Model vehicles are stored on trays that hang from hooks by two cross rods. Each tray has a pair of uprights that carry these rods. Eight uprights are needed a year.

Heights are from the upright's foot, on its axis:

- The foot stands on a slotted bar, 15 mm square, and is held by a corner bracket with an M3 slot nut.
- Two ground steel rods, 4 mm m6, cross the upright at 102 and 182 mm. They must not turn or slide.
- A cross-bar, 15 mm square with M3 threads in its ends, joins the pair with its axis at 192.5 mm and its top flush with theirs.
- Beside the rods, the hooks come within 9 mm of the upright's axis.
- A loaded tray weighs 12 N, with its centre about 165 mm outboard of the pair.

The overhung tray puts 12 N × 0.165 m = 2.0 N m on the pair. Rods 80 mm apart turn that into 25 N, or about 12 N an upright, so the loads are light. The upright mainly has to locate the rods and accept a bracket.

Slotted 6063 profile, 15 mm square, does both. It takes the slot nut anywhere along its length, and it leaves 1.5 mm beside the hooks. I saw it to 200 mm, which brings its top flush with the cross-bar.

The rod holes are reamed to 3.98 mm, so the m6 rods press in and stay without screws. They grip in the profile's core, between the slot floors. Both holes are drilled in one jig, because their pitch decides whether a tray seats on all four hooks.

A 3.4 mm hole at 192.5 mm takes the cross-bar's screw. The foot is simply sawn square, since the bracket holds it.

The part in FreeCAD (millimetres):

```python
"""Short upright."""

import FreeCAD as App
import Part
from FreeCAD import Vector

M3 = 3
CLEAR = {M3: 3.4}
TIGHT = 0.02
BAR, BAR_LIP, BAR_BORE = 15, 1.2, 2.5  # 1515 profile, for M3 slot nuts 5.5 wide
HALF = BAR / 2
BAR_SLOT = [(1.75, 0), (1.75, BAR_LIP), (3, BAR_LIP), (3, 3.2), (1.8, 4.6)]  # half width, depth
SHORT = (200, 70)
ROD = 4
ROD_DOWN = 18
ROW_PITCH = 80


def bore(shape, d, depth, points, along=(0, 0, -1)):
    """Holes that start at the points and go along that way."""
    for p in points:
        shape = shape.cut(Part.makeCylinder(d / 2, depth, Vector(*p), Vector(*along)))
    return shape


def slotted(size, slot, bore_d, length):
    """A length of slotted profile along z."""
    bar = Part.makeBox(size, size, length, Vector(-size / 2, -size / 2, 0))
    bar = bar.makeFillet(0.6, [e for e in bar.Edges if e.BoundBox.ZLength > length / 2])
    groove = [(w, size / 2 - d) for w, d in slot] + [(-w, size / 2 - d) for w, d in reversed(slot)]
    points = [Vector(x, y, 0) for x, y in groove]
    cutter = Part.Face(Part.makePolygon(points + points[:1])).extrude(Vector(0, 0, length))
    for turn in (0, 90, 180, 270):
        bar = bar.cut(cutter.rotated(Vector(0, 0, 0), Vector(0, 0, 1), turn))
    return bore(bar, bore_d, length, [(0, 0, 0)], (0, 0, 1))


def profile_bar(length, across=(), rods=()):
    """1515 profile along z, with screw holes along x (across) and reamed holes for rods."""
    bar = slotted(BAR, BAR_SLOT, BAR_BORE, length)
    bar = bore(bar, CLEAR[M3], BAR, [(HALF, 0, z) for z in across], (-1, 0, 0))
    return bore(bar, ROD - TIGHT, BAR, [(HALF, 0, z) for z in rods], (-1, 0, 0))


length = SHORT[0]

result = profile_bar(length, across=[length - HALF], rods=[length - ROD_DOWN, length - ROD_DOWN - ROW_PITCH])
Part.show(result)
```
